When the driver lets go, the truck's tiller should swing back to the middle. A tension spring does it by pulling on the lower end of the tiller's upright spindle. You have the piece that gives the spring its lever there.

From the spindle's axis: the spring's fixed end is 186 mm away. Its moving end hooks into a bought M6 anchor whose eye stands 10 mm beyond its seat and whose thread is 8 mm long. The eye should be about 34 mm from the axis, in line with the fixed end when the tiller is straight. The spring pulls 108 N there and 155 N at full swivel, 45° either way. The spindle's end is 22 mm in diameter over 12 mm, below a 25 mm shoulder. An angle sensor's ring begins 2 mm above that shoulder. The angle must be adjustable at assembly. Dry, indoors; 300 a year.

At 45° the spring's line passes 27 mm from the axis, so it turns the spindle back with 155 N × 27 mm = 4.2 N m. The collar has to hold that without slipping and still be adjustable. An M5 set screw does both: it needs about 385 N of friction at the spindle's 11 mm radius.

I cut the collar from 10 mm S355 plate, ream the bore to 22 mm and zinc plate it. Ten millimetres fits the 12 mm spindle end and holds an M6 cross hole with 2 mm of metal on each side. The collar sits against the shoulder, clear of the sensor ring.

The body is a 40 mm disc, which gives the set screw 9 mm of thread. Opposite it, a nose 16 mm wide reaches 24 mm from the axis. With the anchor's 10 mm this puts the eye at 34, and leaves 13 mm of metal for the anchor's 8 mm thread.

CAD program (CadQuery, mm):

```python
"""Centring collar."""

import cadquery as cq

PLATE = 10
COLLAR_BORE = 22
COLLAR_R = 20
COLLAR_NOSE = 24

collar = (
    cq.Workplane("XY")
    .circle(COLLAR_R)
    .extrude(PLATE / 2, both=True)
    .union(cq.Workplane("XY").box(COLLAR_NOSE, 16, PLATE, centered=(False, True, True)))
    .faces(">Z")
    .workplane(origin=(0, 0, 0))
    .hole(COLLAR_BORE)
)
collar = collar.cut(cq.Workplane("YZ").circle(6 / 2).extrude(COLLAR_NOSE))  # spring anchor
collar = collar.cut(cq.Workplane("YZ").circle(5 / 2).extrude(-COLLAR_NOSE))  # set screw

result = collar
```
